- Function: the turning top of a drone's outrunner motor. It links the magnet ring, the shaft and the propeller.
- Datum: the motor's mounting face, z up, on the shaft's axis.
- Magnet ring: 87 mm outside, 85 mm bore, top edge at z = 22; it is hung from this part. The magnets inside its bore end at z = 18.5.
- The windings end at z = 20 and reach a radius of 39; the bearing tube below ends at z = 21.
- Shaft: a ground seat of 12.04 mm from z = 20.8 to 26.5, then a head of 14 mm up to z = 27.7.
- Propeller and rain cap: seated at z = 28, four M3 screws on a 23 mm circle, 4.4 mm of thread available to each.
- Lift 47 N, drive torque 1.5 N m, tilt about 6.2 N m (estimated), 3,200 rpm.
- Hot air from the windings must escape upward.
- Quantity: 720 a year.

Balance asks for every seat to be true to one axis, so I turn the part from 6061-T6 and bore the shaft's hole and turn the magnet seat in one chucking.

The hub is 30 mm across and 6 mm deep, enough for the M3 threads and a 12 mm bore that grips the shaft over 4.2 mm. A 15 mm counterbore sinks the shaft's head below the propeller's seat. Lift therefore goes from the screws through the hub into that head.

Outside the hub the metal carries only magnets and torque, so it thins to 2 mm. Six spokes of 5 mm leave about four fifths of the ring between radii 17.5 and 39 open for air. With 1.5 N m they see under 20 MPa.

A spigot of 84.94 mm drops 2.5 mm into the magnet ring and centres it for bonding. It is hollowed to 82 mm, which keeps it outside the windings.

The model, in FreeCAD:

```python
"""Motor bell."""

import math
import FreeCAD as App
import Part
from FreeCAD import Vector

EDGE = 0.5  # lead-in chamfers


def sin(degrees):
    return math.sin(math.radians(degrees))


def cos(degrees):
    return math.cos(math.radians(degrees))


def round_about(circle, count, start=0):
    """Places spaced evenly on a circle of that diameter."""
    return [(circle / 2 * cos(start + 360 * k / count), circle / 2 * sin(start + 360 * k / count)) for k in range(count)]


MOTOR_D = 87
MOTOR_H = 28
YOKE_BORE = 85
BELL_Z, BELL_T, BELL_RIM_Z, BELL_RIM_BORE, BELL_WINDOW, BELL_SPOKE = 22, 2, 19.5, 82, (17.5, 39), 5
SHAFT_SEAT_D = 12
SHAFT_HEAD_D = 14
SHAFT_HEAD_Z = 26.5
PROP_HUB_D = 30
PROP_CIRCLE = 23


def half_section(points):
    """The face inside (radius, z) points, to revolve about z."""
    corners = [Vector(r, 0, z) for r, z in points]
    return Part.Face(Part.makePolygon(corners + corners[:1]))


def spoked_windows(radii, spoke, spokes, corner, start=0):
    """The openings between the spokes of a wheel."""
    pitch = 360 / spokes

    def across(p):
        """The same point at the window's other spoke."""
        return Vector(p.x * cos(pitch) + p.y * sin(pitch), p.x * sin(pitch) - p.y * cos(pitch), 0)

    def rounding(radius, centre_radius):
        """Start, middle and end of a corner arc, from the spoke to the rim."""
        y = spoke / 2 + corner
        centre = Vector(math.sqrt(centre_radius**2 - y**2), y, 0)
        on_spoke = Vector(centre.x, spoke / 2, 0)
        on_rim = centre * (radius / centre_radius)
        outward = (on_spoke + on_rim) * 0.5 - centre
        middle = centre + outward * (corner / outward.Length)
        return on_spoke, middle, on_rim

    inner = rounding(radii[0], radii[0] + corner)
    outer = rounding(radii[1], radii[1] - corner)
    far_inner = [across(p) for p in inner]
    far_outer = [across(p) for p in outer]
    halfway = Vector(cos(pitch / 2), sin(pitch / 2), 0)
    outline = [
        Part.LineSegment(inner[0], outer[0]),
        Part.Arc(*outer),
        Part.Arc(outer[2], halfway * radii[1], far_outer[2]),
        Part.Arc(*far_outer[::-1]),
        Part.LineSegment(far_outer[0], far_inner[0]),
        Part.Arc(*far_inner),
        Part.Arc(far_inner[2], halfway * radii[0], inner[2]),
        Part.Arc(*inner[::-1]),
    ]
    window = Part.Face(Part.Wire([curve.toShape() for curve in outline]))
    return [window.rotated(Vector(0, 0, 0), Vector(0, 0, 1), start + k * pitch) for k in range(spokes)]


BELL_SPIGOT_R = YOKE_BORE / 2 - 0.03
BELL_UNDER = [(BELL_SPIGOT_R - EDGE, BELL_RIM_Z), (BELL_SPIGOT_R, BELL_RIM_Z + EDGE), (BELL_SPIGOT_R, BELL_Z), (MOTOR_D / 2, BELL_Z)]
BELL_OVER = [(MOTOR_D / 2, BELL_Z + BELL_T - EDGE), (MOTOR_D / 2 - EDGE, BELL_Z + BELL_T), (PROP_HUB_D / 2, BELL_Z + BELL_T),
             (PROP_HUB_D / 2, MOTOR_H - 0.3), (PROP_HUB_D / 2 - 0.3, MOTOR_H)]
BELL_COUNTERBORE = [(SHAFT_HEAD_D / 2 + 0.5, MOTOR_H), (SHAFT_HEAD_D / 2 + 0.5, SHAFT_HEAD_Z), (SHAFT_SEAT_D / 2 + 0.3, SHAFT_HEAD_Z), (SHAFT_SEAT_D / 2, SHAFT_HEAD_Z - 0.3)]
BELL_RECESS = [(BELL_RIM_BORE / 2, BELL_RIM_Z), (BELL_RIM_BORE / 2, BELL_Z), (SHAFT_SEAT_D / 2, BELL_Z)]
PROP_SPOTS = round_about(PROP_CIRCLE, 4, 45)
BELL_SPOKES = 6


def bell_windows():
    return spoked_windows(BELL_WINDOW, BELL_SPOKE, BELL_SPOKES, 4.5)


bell = half_section(BELL_UNDER + BELL_OVER + BELL_COUNTERBORE + BELL_RECESS[::-1]).revolve(Vector(0, 0, 0), Vector(0, 0, 1), 360)
bell = bell.cut([window.extrude(Vector(0, 0, MOTOR_H)) for window in bell_windows()])
bell = bell.cut([Part.makeCylinder(3 / 2, MOTOR_H + 1, Vector(x, y, 0)) for x, y in PROP_SPOTS])

result = bell
Part.show(result)
```
